Two disc brushes side by side throw water outward as they scrub. This part keeps the spray under their deck.

Datum: the lower edge of the deck's steel rim.

- The rim is 22 mm high. Its outside has two straight sides, 234 mm apart, and two half-round ends with centres 230 mm apart.
- A tightening band, 17 mm wide, lies round the rim from 2 to 19 mm above the datum.
- The floor is 36 mm below the datum with new brushes and 24 mm with worn ones.
- The brushes are 228 mm across and turn at 270 rpm.
- It must pass over grit and cables without harm, stand detergent, and be replaceable.
- 300 a year.

The floor comes 12 mm closer as the brushes wear, to 2 mm under the strip, so over grit and cables the lower edge has to bend rather than scrape. That calls for rubber; EPDM stands water and detergent.

A moulded ring would need a tool some 470 mm long for 300 pieces a year. A straight strip cut from 3 mm sheet does the job: about 1.2 m long, laid round the rim. It is 44 mm high. Its ends leave a 2 mm gap in the middle of one straight side, away from the tight ends.

The upper 22 mm cover the rim's full height, so the band lies wholly on rubber backed by steel. The lower 22 mm hang free. With new brushes they end 14 mm above the floor; with worn ones, 2 mm above it. The inside lies 3 mm outside the brush edge. That is too little for a strip that folds: with 30 mm hanging free, it would end 6 mm above the floor with new brushes but reach 6 mm too far with worn ones. Driving forward would then drag the front side's lower edge in toward the brushes, by some 17 mm, and the bristles would scrub the rubber. With 24 mm it would just meet the floor under worn brushes, but cut or laid 1 mm too low it would still go in by some 6 mm; hence the 2 mm to spare. Grit or a cable higher than the gap still bends the edge in against the bristles, while it passes. Whether the strip holds the spray of new brushes, 14 mm above the floor, must be tried. There are no holes, so a worn strip comes off with the band.

The model, in FreeCAD:

```python
"""Skirt. z = 0 is the floor under new brushes; the datum, the rim's lower edge, lies at z = 36."""

import FreeCAD as App
import Part
from FreeCAD import Vector

DECK_Z = 58
DECK_R = 117
BRUSH_Y = 115
SKIRT_Z = 14  # worn brushes let it down by 12, to 2 above the floor: it must not fold into them
SKIRT_T = 3
SKIRT_GRIP = 0.02


def stadium(r, z):
    a, b = Vector(r, -BRUSH_Y, z), Vector(r, BRUSH_Y, z)
    c, d = Vector(-r, BRUSH_Y, z), Vector(-r, -BRUSH_Y, z)
    edges = [
        Part.LineSegment(a, b).toShape(),
        Part.Arc(b, Vector(0, BRUSH_Y + r, z), c).toShape(),
        Part.LineSegment(c, d).toShape(),
        Part.Arc(d, Vector(0, -BRUSH_Y - r, z), a).toShape(),
    ]
    return Part.Face(Part.Wire(edges))


def hoop(r, t, z0, z1, gap):
    up = Vector(0, 0, z1 - z0)
    ring = stadium(r + t, z0).extrude(up).cut(stadium(r, z0).extrude(up))
    return ring.cut(Part.makeBox(r + 10, gap, z1 - z0, Vector(0, -gap / 2, z0)))


result = hoop(DECK_R - SKIRT_GRIP, SKIRT_T, SKIRT_Z, DECK_Z, 2)
Part.show(result)
```
